- Earthed outer skin of a 25/28 kV cable elbow; carries its stick-pulling eye.
- Datum: where probe and cable axes cross; bushing in front.
- EPDM insulation, injected through a 7 mm top port, bonds inside: radius 22.4 mm in the leg, 32 mm in front.
- Two buried steel plates, 5 mm together: feet 24 to 26.5 mm behind, 1,653 mm² bonded; loop in the axes' plane, opening 18.5 × 18 mm, centred 48.5 mm behind. Proof pull 2,224 N; hook needs 12 mm.
- Entrance collar: bore 48.2 mm, 83.5 to 94 mm below.
- Insulating sleeve: bore 67.4 mm, from 65 mm forward; earth ends at 109.5 mm.
- Test point, 54 mm below: ring spigot 24 mm, seat 32.5 mm behind; cap bore 27.8 mm, from 28 mm behind; terminal foot 20 mm, 21.7 to 25.7 mm behind.
- −40 to 65 °C, under water; 100,000 a year.

The skin must conduct, bond to EPDM and stay elastic at −40 °C, so I use conductive EPDM. It is injected round the plates in a tool parted in the plane of both axes. 

The leg is 48.8 mm outside. That leaves a wall of about 2 mm round the insulation and stretches the collar by 0.6 mm. The front, 68 mm across, stretches the sleeve as much. Its inner edge is rounded 1.5 mm, as a sharp earthed edge would crowd the field.

Steel takes the hook's pull; the bond at the feet sees 2,224 / 1,653 = 1.3 MPa. Rubber covers the loop by 3.5 mm on each face and lines its opening by 1 mm, leaving 16.5 × 16 mm for the hook. 

The test point's neck is 29 mm across, so the cap grips it and is earthed. Inside, the bore widens from 24 to 30 mm to keep earthed rubber away from the terminal's foot.

The part in build123d (millimetres):

```python
"""Jacket."""

from functools import cache
from build123d import *

WALL = 2
HEAD_R, TAPER_X, RIB_X0, RIB_X1 = 34, 49.5, 59, 62.5
BACK_R, BACK_X, BAR_X, BAR_W = 25.5, -28.5, -38, 51.5
DOME_X, DOME_R, DOME_ROUND = -22.8, 25, 18
JACKET_END_X = 109.5
BUTTON_R, BUTTON_T, BUTTON_Z, BUTTON_NECK_R = 10.7, 4.8, 38, 7.2
PORT_R = 3.5  # the insulation is injected through the button
LEG_R, LEG_BLEND = 24.4, 5
LAP_Z = -94  # the leg ends inside the cable entrance's collar
EYE_X, EYE_T, EYE_ROOT_W, EYE_TIP_W, EYE_EDGE = -63.8, 12, 32, 24.5, 1.5
EYE_HOLE, EYE_HOLE_ROUND, EYE_HOLE_X0, EYE_HOLE_X1 = 16.5, 8, -56.5, -40.5
LOCATOR_D, LOCATORS = 1.5, [(-60, 0), (-33, 17), (-33, -17)]  # left by the eye plates' holding pins
TEST_Z, BOSS_R, BOSS_X = -54, 18.2, -27.5
CUFF_R = 36.3
SLEEVE_X0, SLEEVE_X1 = 65, 117.5  # premoulded: it backs the jacket's thin end, which the insulation's shot would blow out to the steel
SCARF_R = 35.5  # beyond the jacket the sleeve tapers, and the insulation is vulcanised under it
STRESS_CONE_R = 22.1
PLATE_T, PLATE_BEND_R, PLATE_W, PLATE_X, COVER = 2.5, 4, 46, -24, 1
FOOT_L, FOOT_CHAMFER, FOOT_ROUND = 23, 13.5, 4
FOOT_HOLE, FOOT_HOLES = 4.5, [(-10, 14), (0, 14), (10, 14)]  # the rubber keys through them
PLATE_BEND_Y = PLATE_BEND_R + PLATE_T
PLATE_BAR_Y = PLATE_X - BAR_X - COVER
PLATE_TIP_Y = PLATE_X - EYE_X - COVER
PLATE_SIDE = [(EYE_ROOT_W / 2 - COVER, PLATE_BAR_Y, 2), (EYE_TIP_W / 2 - COVER, PLATE_TIP_Y, 3)]
PLATE_HOLE_SIDE = [(EYE_HOLE / 2 + COVER, PLATE_X - EYE_HOLE_X1 - COVER, 2),
                   (EYE_HOLE / 2 + COVER, PLATE_X - EYE_HOLE_X0 + COVER, EYE_HOLE_ROUND + COVER)]
TEST_R, TEST_BORE_R, TEST_NECK_X = 14.5, 12, -32.5
WELL_R, WELL_X0, WELL_X1 = 15, -27, -23.5  # room round the terminal's foot
RING_L = 5.5
RING_ROUND = 0.5
RING_END_X = TEST_NECK_X - RING_L
UP = (Align.CENTER, Align.CENTER, Align.MIN)
JACKET_AT = Pos((PLATE_X + EYE_X) / 2, 0, 0)  # the jacket's origin is the middle of the eye plates, toward which it shrinks
PLATES_AT = [Plane((PLATE_X, 0, 0), x_dir=(0, 0, side), z_dir=(0, -side, 0)).location for side in (1, -1)]


def outline(*corners, plane=Plane.XZ):
    """A sketch through the corners (u, v), or (u, v, radius) where they are rounded."""
    with BuildSketch(plane) as s:
        with BuildLine():
            Polyline(*[c[:2] for c in corners], close=True)
        make_face()
        for u, v, *radius in corners:
            if radius:
                fillet(s.vertices().sort_by_distance((u, v, 0))[0], *radius)
    return s.sketch


def both_sides(side):
    """The corners of an outline that is symmetric about u = 0."""
    return [*side, *[(-u, *rest) for u, *rest in reversed(side)]]


def crossings(part):
    """The edges along which round bodies run into each other."""
    return part.edges().filter_by(GeomType.BSPLINE)


def rims(part):
    """The edges of both sides of a flat lug."""
    return part.faces().filter_by(Plane.XZ).edges()


def pulling_eye():
    with BuildPart() as p:
        side = [(BAR_W / 2, PLATE_X), (BAR_W / 2, BAR_X, 3), (EYE_ROOT_W / 2, BAR_X, 2), (EYE_TIP_W / 2, EYE_X, 2.5)]
        extrude(outline(*both_sides(side), plane=Plane.ZX), EYE_T / 2, both=True)
        hole = [(EYE_HOLE / 2, EYE_HOLE_X1, 1), (EYE_HOLE / 2, EYE_HOLE_X0, EYE_HOLE_ROUND)]
        extrude(outline(*both_sides(hole), plane=Plane.ZX), EYE_T, both=True, mode=Mode.SUBTRACT)
        fillet(rims(p), EYE_EDGE)
        with BuildSketch(Plane.XZ.offset(PLATE_T), Plane.XZ.offset(-EYE_T / 2)):
            with Locations(*LOCATORS):
                Circle(LOCATOR_D / 2)
        extrude(amount=EYE_T / 2 - PLATE_T, mode=Mode.SUBTRACT)
    return p.part


@cache
def jacket_outside():
    with BuildPart() as p:
        # head and cable leg
        revolve(outline((BAR_X, 0), (BAR_X, BACK_R), (TAPER_X, HEAD_R), (RIB_X0, HEAD_R, 2), (RIB_X1, CUFF_R, 2),
                        (SLEEVE_X0, CUFF_R, 0.6), (SLEEVE_X0, HEAD_R), (JACKET_END_X, HEAD_R), (JACKET_END_X, 0)), Axis.X)
        revolve(outline((0, 0), (LEG_R, 0), (LEG_R, LAP_Z), (0, LAP_Z)))
        fillet(crossings(p), LEG_BLEND)
        split(bisect_by=Plane.YZ.offset(BACK_X))
        fillet(p.faces().sort_by(Axis.X)[0].edges(), 1.2)
        # test point's boss and neck
        with Locations(Plane.ZY * Pos(TEST_Z, 0)):
            Cylinder(BOSS_R, -BOSS_X, align=UP)
            fillet(p.edges(Select.NEW), 1)
            Cylinder(TEST_R, -TEST_NECK_X, align=UP)
        # filling button
        revolve(outline((0, 0), (BUTTON_NECK_R, 0), (BUTTON_NECK_R, BUTTON_Z - BUTTON_T, 1),
                        (BUTTON_R, BUTTON_Z - BUTTON_T, 2.3), (BUTTON_R, BUTTON_Z, 2.3), (0, BUTTON_Z)))
        add(pulling_eye())
    return p.part


def head_room():
    r = HEAD_R - WALL
    with BuildPart() as p:
        revolve(outline((DOME_X, 0), (DOME_X, DOME_R, DOME_ROUND), (TAPER_X, r), (JACKET_END_X, r, 1.5), (JACKET_END_X, HEAD_R),
                        (SLEEVE_X1, SCARF_R), (SLEEVE_X1, 0)), Axis.X)
    return p.part


@cache
def jacket_room():
    with BuildPart() as p:
        add(head_room())
        revolve(outline((0, 0), (LEG_R - WALL, 0), (STRESS_CONE_R, LAP_Z), (0, LAP_Z)))
        fillet(crossings(p), LEG_BLEND)
    return p.part


def test_well():
    with BuildPart() as p:
        side = Plane.XY.offset(TEST_Z)
        revolve(outline((0, 0), (0, WELL_R), (WELL_X1, WELL_R, 2), (WELL_X0, TEST_BORE_R, 3),
                        (TEST_NECK_X, TEST_BORE_R, RING_ROUND), (TEST_NECK_X, TEST_BORE_R + 1), (RING_END_X, TEST_BORE_R + 1),
                        (RING_END_X, 0), plane=side), Axis(side.origin, side.x_dir))
    return p.part


@cache
def jacket_inside():
    with BuildPart() as p:
        add([jacket_room(), test_well()])
        Cylinder(PORT_R, BUTTON_Z, align=UP)
        fillet(p.edges(Select.NEW), 1.2)
    return p.part


def make_eye_plate():
    half = PLATE_W / 2
    with BuildPart() as p:
        # bar, bend and foot
        extrude(outline((PLATE_BAR_Y, 0), (0, 0, PLATE_BEND_Y), (0, FOOT_L), (PLATE_T, FOOT_L),
                        (PLATE_T, PLATE_T, PLATE_BEND_R), (PLATE_BAR_Y, PLATE_T), plane=Plane.YZ), half, both=True)
        chamfer(p.edges().filter_by(Axis.Y).group_by(Axis.Z)[-1], FOOT_CHAMFER)
        fillet(p.edges().filter_by(Axis.Y).sort_by(Axis.Z)[-4:], FOOT_ROUND)
        with Locations(*[Plane.XZ * Pos(*at) for at in FOOT_HOLES]):
            Hole(FOOT_HOLE / 2)
        # loop
        extrude(outline(*both_sides([(half, PLATE_BEND_Y), (half, PLATE_BAR_Y), *PLATE_SIDE]), plane=Plane.XY), PLATE_T)
        extrude(outline(*both_sides(PLATE_HOLE_SIDE), plane=Plane.XY), PLATE_T, mode=Mode.SUBTRACT)
    return p.part


outside, rooms = jacket_outside(), [jacket_inside(), *[place * make_eye_plate() for place in PLATES_AT]]
with BuildPart() as p, Locations(JACKET_AT.inverse()):
    add(outside)
    for room in rooms:
        add(room, mode=Mode.SUBTRACT)

result = p.part
```
